Please design the metal shell of a raised HDMI socket. It grips and grounds the plug and ties the socket to the board.

Datum: middle of the mouth, y inward, z toward the board (face at z 7.4). The mouth is 14.00 x 4.55 inside; its board-side corners run through (x, z) 7.0, 0.91; 6.10, 1.33; 5.05, 2.28. The plug is 13.90 x 4.45 and needs 9.8 to 39.2 N to pull out, 10,000 times.

An insulator 13.8 wide, y 6.7 to 10.9, enters from behind and must then hold against 44.1 N. Its roof side (z -2.03) has a recess at x 0, 1.8 wide, 0.6 deep, its front face sloped 25° from y 7.75. Its solder feet leave rearward at z 7.2.

A grounding band hugs the outside from y 4.2 to 8.25, but beyond z 0.7, toward the board, only to y 6.4. It is open on the board side at x ±1.28 to ±3.72, up to y 5.7, and on the roof side at x -0.8 to 0.8, from y 7.5 back; it bulges off the sides between the roof and z -0.3. The lip takes 40 N up or down. Board slots: x ±7.23, y 7.8 and 11.9, at most 3 deep. Yearly: 2,000,000.

The shell has to be spring, screen and anchor at once, so I use half-hard 304 stainless, 0.45 thick, from a progressive die, nickel plated to solder.

One strip wraps into the mouth and closes in a dovetail in the floor. Six fingers are cut from it: floor 0.20 into the mouth, roof about 0.28, sides about 0.11. Their slots are at least 0.55 wide, more than the strip's thickness.

The floor stops at y 6.7, where its edge halts the insulator. From the roof a 1.0 wide wedge bends 25° into the recess and meets its slope squarely: 44.1 / cos 25° / 0.45 mm² = 108 MPa. Behind, a cover folds down on four straps, ends at z 5.6 to clear the feet, and locks its wings over side studs.

Lifting the lip with 40 N pulls 40 x 11.9 / 4.1 = 116 N on the two front legs. Each is 1.1 x 0.45, so 117 MPa.

CAD program (FreeCAD, mm):

```python
"""Shell."""

import FreeCAD as App
import Part
from FreeCAD import Vector
from math import copysign, cos, degrees, radians, sin, tan

mouth_w = 14.0
mouth_h = 4.55
corner_r, notch_r = 0.5, 0.25
seat, fit, room = 0.02, 0.1, 0.15  # a side: where faces bear, round the moulding, and across folds
shell_t, shell_r = 0.45, 0.5
bevel = 0.15
floor_y, shell_l = 6.7, 10.4  # where the floor and the sides end
shoulder_z, ledge_l, ledge_angle, slant_angle = 1.05, 1.1, 25, 42
slot, relief_z = 0.55, 0.5
seam_x, seam_gap = 0.3, 0.04  # the die swages the seam shut; it is drawn a hair open
dovetail_y, dovetail_l, dovetail_neck, dovetail_head = 1.5, 0.7, 0.9, 1.3
front_leg_w, front_leg_z, skirt_z = 1.1, 8.9, 7.3
rear_leg_y, rear_leg_w, rear_leg_z, heel_z = 11.3, 1.2, 9.7, (5.0, 6.7)
straps, strap_w, strap_pitch = 4, 1.0, 3.2
cover_z, lip_w, lip_z, lip_slope = (-1.5, 4.5), 10.6, 5.6, 0.7
wing_y = 8.4
stud_y, stud_z, stud_d, stud_h = 9.45, 3.2, 0.65, 0.25  # locks the wing
lead_angle, root_l = 30, 0.45  # of the tip that the plug rides up, and the flat at the root
floor_finger_x, floor_finger_tip, floor_finger_tip_w = 2.5, 1.25, 1.65
floor_finger_root, floor_finger_root_w, floor_slot_end = 5.7, 2.1, 0.8
floor_finger_in = 0.2
dimple_y, dimple_l, dimple_w, dimple_r, dimple_h = 1.95, 0.6, 0.45, 0.2, 0.15
roof_finger_x, roof_finger_in = 4.0, 0.29
roof_finger_tip, roof_finger_tip_w, roof_finger_crest = 3.3, 1.2, 3.9  # the tip gives in front of the grounding band
roof_finger_root, roof_finger_root_w, roof_slot_end = 9.0, 2.5, 0.85
side_finger_z, side_finger_w, side_finger_tip, side_finger_crest = -1.35, 0.75, 1.55, 2.05
side_finger_root, side_finger_in = 6.2, 0.12
wedge_root, wedge_tip, wedge_w, wedge_angle = 9.7, 7.65, 1.0, 25
side_x, floor_z = (mouth_w + shell_t) / 2, (mouth_h + shell_t) / 2
ledge_x, ledge_z = side_x - ledge_l * cos(radians(ledge_angle)), shoulder_z + ledge_l * sin(radians(ledge_angle))
floor_x = ledge_x - (floor_z - ledge_z) / tan(radians(slant_angle))
shell_path = [(0, -floor_z), (side_x, -floor_z), (side_x, shoulder_z), (ledge_x, ledge_z), (floor_x, floor_z), (0, floor_z)]


def finger_path(root, crest, tip, wall, inward):
    """Root, crest and lead-in of a finger as (y, across); its crest stands so far off the wall's centre line."""
    lead, angle = tip - crest, radians(copysign(lead_angle, inward))
    return [(root, wall), (root - root_l, wall), (crest, wall + inward),
            (crest + lead * cos(angle), wall + inward + lead * sin(angle))]


def tab_path(root, tip, wall, angle):
    """A straight tab as (y, z), bent toward +z by this angle."""
    length = root - root_l - tip
    return [(root, wall), (root - root_l, wall), (root - root_l - length * cos(radians(angle)), wall + length * sin(radians(angle)))]


side_finger_path = finger_path(side_finger_root, side_finger_crest, side_finger_tip, side_x, -side_finger_in)
roof_finger_path = finger_path(roof_finger_root, roof_finger_crest, roof_finger_tip, -floor_z, roof_finger_in)
floor_finger_angle = degrees((floor_finger_in - dimple_h) / (floor_finger_root - root_l - dimple_y))
floor_finger_path = tab_path(floor_finger_root, floor_finger_tip, floor_z, -floor_finger_angle)
wedge_path = tab_path(wedge_root, wedge_tip, -floor_z, wedge_angle)
block_y = shell_l + shell_r
cover_y, wing_x = block_y + fit + shell_t / 2, side_x + shell_t + seat
strap_path = [(shell_l, -floor_z), (cover_y, -floor_z), (cover_y, cover_z[0])]
wing_path = [(0, cover_y), (wing_x, cover_y), (wing_x, wing_y)]
front_leg_y = floor_y + slot
skirt = [(front_leg_y, relief_z), (front_leg_y, front_leg_z, corner_r), (front_leg_y + front_leg_w, front_leg_z, corner_r),
         (front_leg_y + front_leg_w, skirt_z, notch_r), (rear_leg_y, skirt_z, notch_r), (rear_leg_y, rear_leg_z, corner_r),
         (rear_leg_y + rear_leg_w, rear_leg_z, corner_r), (rear_leg_y + rear_leg_w, heel_z[1], corner_r),
         (shell_l, heel_z[0], corner_r), (shell_l, relief_z)]
seam = [(seam_x, 0), (seam_x, dovetail_y - dovetail_neck / 2), (seam_x - dovetail_l, dovetail_y - dovetail_head / 2),
        (seam_x - dovetail_l, dovetail_y + dovetail_head / 2), (0, dovetail_y + dovetail_neck / 2), (0, floor_y)]
cover_lip = [(0, cover_z[1]), (lip_w / 2 + lip_slope, cover_z[1]), (lip_w / 2, lip_z, corner_r), (0, lip_z)]
lock_d = stud_d + 2 * room
X, Y, Z = Vector(1, 0, 0), Vector(0, 1, 0), Vector(0, 0, 1)


def box(u0, u1, v0, v1, r=0):
    return [(u0, v0, r), (u1, v0, r), (u1, v1, r), (u0, v1, r)]


def tab(x, root, root_w, tip, tip_w, end=slot):
    """The outline of a tab that points toward the mouth, and of the slot that frees it, whose round ends are so wide."""
    edge = [(x + root_w / 2, root), (x + tip_w / 2, tip, notch_r), (x - tip_w / 2, tip, notch_r), (x - root_w / 2, root)]
    front, back = max(tip_w / 2 + slot, root_w / 2 + fit), root_w / 2 + end
    rim = [(x - back, root), (x - front, tip - slot), (x + front, tip - slot), (x + back, root)]
    return edge, [(u, v, notch_r * end / slot if v == root else notch_r) for u, v, *_ in edge + rim]


floor_finger, floor_slot = tab(floor_finger_x, floor_finger_root, floor_finger_root_w, floor_finger_tip, floor_finger_tip_w, floor_slot_end)
roof_finger, roof_slot = tab(roof_finger_x, roof_finger_root, roof_finger_root_w, roof_finger_tip, roof_finger_tip_w, roof_slot_end)
wedge, wedge_slot = tab(0, wedge_root, wedge_w, wedge_tip, wedge_w)
side_finger, side_slot = tab(side_finger_z, side_finger_root, side_finger_w, side_finger_tip, side_finger_w)


def outline(corners, origin, u_dir, v_dir):
    """A face with a closed outline, drawn along two directions; a corner's third number is its radius."""
    points = [origin + u_dir * u + v_dir * v for u, v, *_ in corners]
    edges, ends = [], []
    for i, (point, (_, _, *radius)) in enumerate(zip(points, corners)):
        back, ahead = ((points[j % len(points)] - point).normalize() for j in (i - 1, i + 1))
        half = back.getAngle(ahead) / 2
        r = radius[0] if radius else 0
        start, end = point + back * (r / tan(half)), point + ahead * (r / tan(half))
        if ends:
            edges.append(Part.LineSegment(ends[-1], start).toShape())
        if r:
            middle = point + (back + ahead).normalize() * (r / sin(half) - r)
            edges.append(Part.Arc(start, middle, end).toShape())
        ends += [start, end]
    edges.append(Part.LineSegment(ends[-1], ends[0]).toShape())
    return Part.Face(Part.Wire(edges))


def strip(path, t=shell_t, r=shell_r):
    """The corners of a strip of thickness t, bent along a centre line at this inside radius, or mitred if it is 0."""
    runs = [(Vector(*b) - Vector(*a)).normalize() for a, b in zip(path, path[1:])]
    left, right = [], []
    for side, corners in ((t / 2, left), (-t / 2, right)):
        for point, before, after in zip(path, runs[:1] + runs, runs + runs[-1:]):
            radius = 0
            if r and point not in (path[0], path[-1]):
                radius = r if before.cross(after).z * side > 0 else r + t
            mitre = side / (1 + before.dot(after))
            corners.append((point[0] - (before.y + after.y) * mitre, point[1] + (before.x + after.x) * mitre, radius))
    return left + right[::-1]


def bent_tab(edge, path):
    """A tab of the shell's roof or floor, bent along its centre line."""
    sheet = outline(strip(path), X * -mouth_w, Y, Z).extrude(X * (2 * mouth_w))
    return sheet.common(outline(edge, Z * -mouth_h, X, Y).extrude(Z * (2 * mouth_h)))


def punch(corners, wall):
    """A cutter through the roof or the floor, whose centre line is at this z."""
    return outline(corners, Z * (wall - shell_t), X, Y).extrude(Z * (2 * shell_t))


def make_tube():
    """The shell without its back cover, and with its wedge still flat."""
    inner_x = mouth_w / 2
    # the keyed mouth
    tube = outline(strip(shell_path), Vector(), X, Z).extrude(Y * floor_y)
    # roof and sides run on round the block
    sides = strip([*shell_path[:2], (side_x, relief_z)])
    tube = tube.fuse(outline(sides, Y * floor_y, X, Z).extrude(Y * (shell_l - floor_y)))
    # the skirt with its two solder legs
    tube = tube.fuse(outline(skirt, X * inner_x, Y, Z).extrude(X * shell_t)).removeSplitter()

    # the side finger's window, through the roof's corner
    corner = box(-mouth_h, side_finger_z - side_finger_w / 2, side_finger_tip - slot, side_finger_root, notch_r)
    for corners in (side_finger, side_slot, corner):
        tube = tube.cut(outline(corners, X * (inner_x - shell_r), Z, Y).extrude(X * (2 * shell_r)))
    # side finger
    tube = tube.fuse(
        outline(strip(side_finger_path), Z * (side_finger_z - side_finger_w / 2), Y, X).extrude(Z * side_finger_w)
    )

    for edge, gap, path in ((floor_finger, floor_slot, floor_finger_path), (roof_finger, roof_slot, roof_finger_path)):  # floor and roof finger
        wall = path[0][1]
        tube = tube.cut(punch(edge, wall)).cut(punch(gap, wall)).fuse(bent_tab(edge, path))

    # the floor finger's dimple, and the hollow behind
    angle = radians(floor_finger_angle)
    along, normal = Vector(0, cos(angle), sin(angle)), Vector(0, -sin(angle), cos(angle))
    u, v, w = dimple_l / 2 + dimple_h, dimple_y - floor_finger_path[1][0], dimple_w / 2 + dimple_h
    dimple = outline(box(-u, u, v - w, v + w, dimple_r + dimple_h), Vector(floor_finger_x, *floor_finger_path[1]), X, along)
    dimple = dimple.extrude(normal * -(shell_t / 2 + dimple_h))
    crown = min(dimple.Faces, key=lambda face: face.CenterOfMass.z)
    dimple = dimple.makeChamfer(dimple_h, crown.Edges)
    tube = tube.fuse(dimple).cut(dimple.translated(normal * shell_t))

    # the half-sheared stud
    tube = tube.fuse(Part.makeCylinder(stud_d / 2, stud_h, Vector(inner_x + shell_t, stud_y, stud_z), X))
    tube = tube.cut(Part.makeCylinder(stud_d / 2, stud_h, Vector(inner_x, stud_y, stud_z), X))
    tube = tube.fuse(tube.mirror(Vector(), X)).removeSplitter()

    # the bevel inside the mouth
    mouth = min(tube.Faces, key=lambda face: face.CenterOfMass.y)
    tube = tube.makeChamfer(bevel, min(mouth.Wires, key=lambda wire: wire.Length).Edges)
    # the slot round the wedge
    tube = tube.cut(punch(wedge_slot, -floor_z))
    # the dovetail seam
    return tube.cut(punch(strip(seam, seam_gap, 0), floor_z))


# the straps that the cover folds on
strap = outline(strip(strap_path), X * (-strap_w / 2), Y, Z).extrude(X * strap_w)
# the back cover and its wing
shell = outline(strip(wing_path), Z * cover_z[0], X, Y).extrude(Z * (cover_z[1] - cover_z[0]))
wing_corners = [edge for edge in shell.Edges if edge.BoundBox.YMax < wing_y + 0.01 and edge.BoundBox.ZLength < 0.01]
shell = shell.makeFillet(corner_r, wing_corners)
for n in range(straps // 2):
    shell = shell.fuse(strap.translated(X * ((n + 0.5) * strap_pitch)))
shell = shell.fuse(outline(cover_lip, Y * (cover_y - shell_t / 2), X, Z).extrude(Y * shell_t))
shell = shell.cut(Part.makeCylinder(lock_d / 2, 2 * shell_t, Vector(wing_x - shell_t, stud_y, stud_z), X))
shell = shell.fuse(shell.mirror(Vector(), X)).removeSplitter()
shell = shell.fuse(make_tube())
# the wedge, bent in
shell = shell.cut(punch(wedge, -floor_z))
shell = shell.fuse(bent_tab(wedge, wedge_path))

result = shell.removeSplitter()
Part.show(result)
```
